Each of a survey boat's two masts carries a satellite antenna beside its top, not on it, because the antenna's lead leaves straight down from its middle. Design the piece between them; 40 a year.

- Mast: a 20 mm square tube, its top filled flush by a bonded plastic plug that holds an M6 nut on the axis. The screw's head is 10 mm across and 6 high.
- Antenna: 66 mm across, 140 g, flat underneath, with a central M12 stud and a nut 18 mm across flats. Plug and boot, up to 15 mm thick, hang 66 mm below.

It needs a clear view of the sky, and room for a spanner on both fixings. Somebody may lean on the antenna with 50 N. Outdoors in all weathers.

The antenna sits flat on the plate, so its rim must clear the mast's screw head. I put the centres 54 mm apart. The rim then ends 21 mm from the mast's axis, 16 mm from the head, and a key still gets in. Underneath, the 15 mm plug hangs 36 mm from the tube.

The plate is a plain strip with round ends, 30 mm wide and 88 long, laser cut from 3 mm aluminium 5052-H32, tumbled and anodised. The width leaves almost 9 mm of metal on each side of the 12.4 mm stud hole. At the mast end the strip runs 19 mm past the axis, enough to cover the tube's end and its plug.

With 50 N on the antenna's far rim the bending at the tube's face is 50 x 77 = 3,850 N mm. The section is 30 x 3² / 6 = 45 mm³, so the stress is 86 MPa. One M6 screw in a 6.6 mm hole holds it, and lets the plate be turned into line before it is tightened.

CAD program (FreeCAD, mm):

```python
"""Antenna plate."""

import FreeCAD as App
import Part
from FreeCAD import Vector

PLATE = 3
M6_CLEAR = 6.6
ANTENNA_REACH = 54

# Slot outline, with its end centres at x = -4 and x = ANTENNA_REACH
x1, x2, r = -4, ANTENNA_REACH, 30 / 2
outline = Part.Wire([
    Part.LineSegment(Vector(x1, -r, 0), Vector(x2, -r, 0)).toShape(),
    Part.Arc(Vector(x2, -r, 0), Vector(x2 + r, 0, 0), Vector(x2, r, 0)).toShape(),
    Part.LineSegment(Vector(x2, r, 0), Vector(x1, r, 0)).toShape(),
    Part.Arc(Vector(x1, r, 0), Vector(x1 - r, 0, 0), Vector(x1, -r, 0)).toShape(),
])
plate = Part.Face(outline).extrude(Vector(0, 0, PLATE))

plate = plate.cut(Part.makeCylinder(M6_CLEAR / 2, PLATE + 2, Vector(0, 0, -1)))
plate = plate.cut(Part.makeCylinder(12.4 / 2, PLATE + 2, Vector(ANTENNA_REACH, 0, -1)))

result = plate
Part.show(result)
```
